The fixed half of a folding drone arm's hinge. Datum: the centre of the joint face, x outward along the arm, y toward the fold side, z along the pin, in mm.

- It seats on a bulkhead at x = -45, with M5 threads at y = ±14, z = ±10, 4 mm dowel holes at z = ±15.5 and a 21 mm cable bore on the axis.
- The 8 mm hinge pin stands at (-27, 26). The arm's two ears, 8.5 in radius about it, are 33.3 apart, with a 0.5 washer inside each.
- The arm folds 120° and must stop there. Its cables bend round the pin.
- A latch 33.6 high turns on a 5 mm pin at (-8, -26.5). An 8 mm coil spring at x = -26 pushes it, between y = -11.5 and -29.5.
- Lift is 155 N along z, up to 487 beyond the joint face.
- Rain and grit; 1,200 a year.

At the bulkhead the lift makes 155 N x 532 mm = 82 N m. With the foot 46 mm high, the two lower bolts pull about 1.1 kN each, light work for M5. Two dowels fix the position.

The bores crowd each other: only 1 mm of metal is left between the spring's bore and the cable bore. I therefore mill the root from 7075-T6 and anodise it.

The pin lug is 32 mm high, which fits the ears with their washers. It is bored 10 mm for a 12 mm bush at each end. If the pin alone took the arm's 80 N m, the bushes, 20 mm apart at their middles, would see 42 MPa.

Pockets above and below the lug clear the ears, and their rear walls stop the fold at 120°. A round trough leads the cables about the pin at no less than 16 mm radius. A slot on the other side takes the latch, with a blind bore for its spring.

CAD program (build123d, mm):

```python
"""Hinge root."""

import math
from build123d import *

FOLD = 120  # degrees; further on, the front arms' antenna pods would meet the landing gear
CLEAR = {2.5: 2.9, 3: 3.4, 4: 4.5, 5: 5.5}
LEAD_IN = 0.5
ROOT_L, HINGE_W, HINGE_H, LUG_H = 45, 22, 23, 16  # the last three are half sizes
PIN = (-27, 26)
BUSH_D = 10
EAR_R = 8.5
ROOT_BORE = 21
ROOT_SEAT = 31
ROOT_CBORE = 9.2
ROOT_BOLTS = [(y, z) for y in (-14, 14) for z in (-10, 10)]
ROOT_DOWELS, ROOT_DOWEL_D, ROOT_DOWEL_L = (-15.5, 15.5), 4, 12
GUIDE_R = 10
LATCH_PIN = (-8, -26.5)
LATCH_PIN_D = 5
LATCH_H = 17
LATCH_RELIEF = -19.5
SPRING_X, SPRING_BORE, SPRING_SEAT = -26, 8.6, -11.5


def rounded(points):
    """A closed wire through corners (u, v) or (u, v, radius)."""
    spots, corners = [Vector(p[0], p[1]) for p in points], []
    for k, p in enumerate(points):
        here = spots[k]
        back, on = (spots[k - 1] - here).normalized(), (spots[(k + 1) % len(spots)] - here).normalized()
        half = math.radians(back.get_angle(on)) / 2
        if len(p) < 3 or not p[2]:
            corners.append([here])
            continue
        run, rise = p[2] / math.tan(half), p[2] / math.sin(half) - p[2]
        corners.append([here + back * run, here + (back + on).normalized() * rise, here + on * run])
    edges = []
    for corner, following in zip(corners, corners[1:] + corners[:1]):
        if len(corner) == 3:
            edges.append(Edge.make_three_point_arc(*corner))
        if (corner[-1] - following[0]).length > 1e-6:
            edges.append(Edge.make_line(corner[-1], following[0]))
    return Wire(edges)


def prism(plane, points, depth):
    return Solid.extrude(plane * Face(rounded(points)), plane.z_dir * depth)


def rod(start, end, d, end_d=None):
    start, end = Vector(start), Vector(end)
    plane, length = Plane(start, z_dir=end - start), (end - start).length
    return Solid.make_cone(d / 2, end_d / 2, length, plane) if end_d else Solid.make_cylinder(d / 2, length, plane)


def block(x0, x1, y0, y1, z0, z1):
    return Solid.make_box(x1 - x0, y1 - y0, z1 - z0, Plane((x0, y0, z0)))


def lead_in(at, into, d, size=LEAD_IN):
    return rod(at, Vector(at) + Vector(into) * size, d + 2 * size, d)


LEFT = (1, 0, 0)


def relief_plan():
    """The room for an ear on each side of the root; its rear wall stops the fold."""
    along, out = Vector(1, 0).rotate(Axis.Z, FOLD), Vector(0, 1).rotate(Axis.Z, FOLD)
    touch, slant = Vector(*PIN) + out * EAR_R, sum(PIN) - EAR_R * math.sqrt(2) - 0.5
    corner, far = touch + along * ((slant - touch.X - touch.Y) / (along.X + along.Y)), touch + along * 30
    return [(12, slant - 6), (0, slant - 6), (0, slant, 6.5), (corner.X, corner.Y, 8), (far.X, far.Y), (12, far.Y)]


def root_plan():
    (x, y), (u, v) = PIN, LATCH_PIN
    return [(-ROOT_L, -HINGE_W), (u - 14, -HINGE_W, 6.5), (u - 4, v - 5, 5), (0, v - 5, 5), (0, HINGE_W), (x + 13, HINGE_W, 6.5),
            (x + 5, y + 9, 8), (-ROOT_L, y + 9, 1.5)]


def harness_guide():
    """A trough with a round floor, a quarter turn about the pin."""
    floor = PIN[1] - GUIDE_R
    section = [(floor, -GUIDE_R, GUIDE_R), (60, -GUIDE_R), (60, GUIDE_R), (floor, GUIDE_R, GUIDE_R)]
    turn = Solid.revolve(Plane.XZ * Face(rounded(section)), 90, Axis.Z).rotate(Axis.Z, -90).translate((*PIN, 0))
    return turn & block(-ROOT_L, 1, 0, 40, -HINGE_H, HINGE_H)


def dowel_seat(at, into, d, length):
    return rod(at, Vector(at) + Vector(into) * (length / 2 + 0.5), d)


with BuildPart() as root:
    add(prism(Plane.XY.offset(-HINGE_H), root_plan(), 2 * HINGE_H))
    add([prism(Plane.XY.offset(z), relief_plan(), HINGE_H - LUG_H) for z in (LUG_H, -HINGE_H)], mode=Mode.SUBTRACT)
    add(block(-ROOT_L, 0, -40, -HINGE_W, -LATCH_H, LATCH_H), mode=Mode.SUBTRACT)
    add(prism(Plane.XZ.offset(-LATCH_RELIEF), [(-60, -LATCH_H), (-4, -LATCH_H, 5.5), (-4, LATCH_H, 5.5), (-60, LATCH_H)], 5), mode=Mode.SUBTRACT)
    with Locations(PIN):
        Cylinder(BUSH_D / 2, 60, mode=Mode.SUBTRACT)
    with Locations(LATCH_PIN):
        Cylinder(LATCH_PIN_D / 2, 60, mode=Mode.SUBTRACT)
    add([lead_in((*PIN, s * LUG_H), (0, 0, -s), BUSH_D) for s in (1, -1)], mode=Mode.SUBTRACT)
    add(rod((0, 0, 0), (-ROOT_L, 0, 0), ROOT_BORE), mode=Mode.SUBTRACT)
    add(harness_guide(), mode=Mode.SUBTRACT)
    add([rod((0, y, z), (-ROOT_L, y, z), CLEAR[5]) for y, z in ROOT_BOLTS], mode=Mode.SUBTRACT)
    add([rod((0, y, z), (-ROOT_SEAT, y, z), ROOT_CBORE) for y, z in ROOT_BOLTS], mode=Mode.SUBTRACT)
    add([dowel_seat((-ROOT_L, 0, z), LEFT, ROOT_DOWEL_D, ROOT_DOWEL_L) for z in ROOT_DOWELS], mode=Mode.SUBTRACT)
    add(rod((SPRING_X, -30, 0), (SPRING_X, SPRING_SEAT, 0), SPRING_BORE), mode=Mode.SUBTRACT)

result = root.part
```
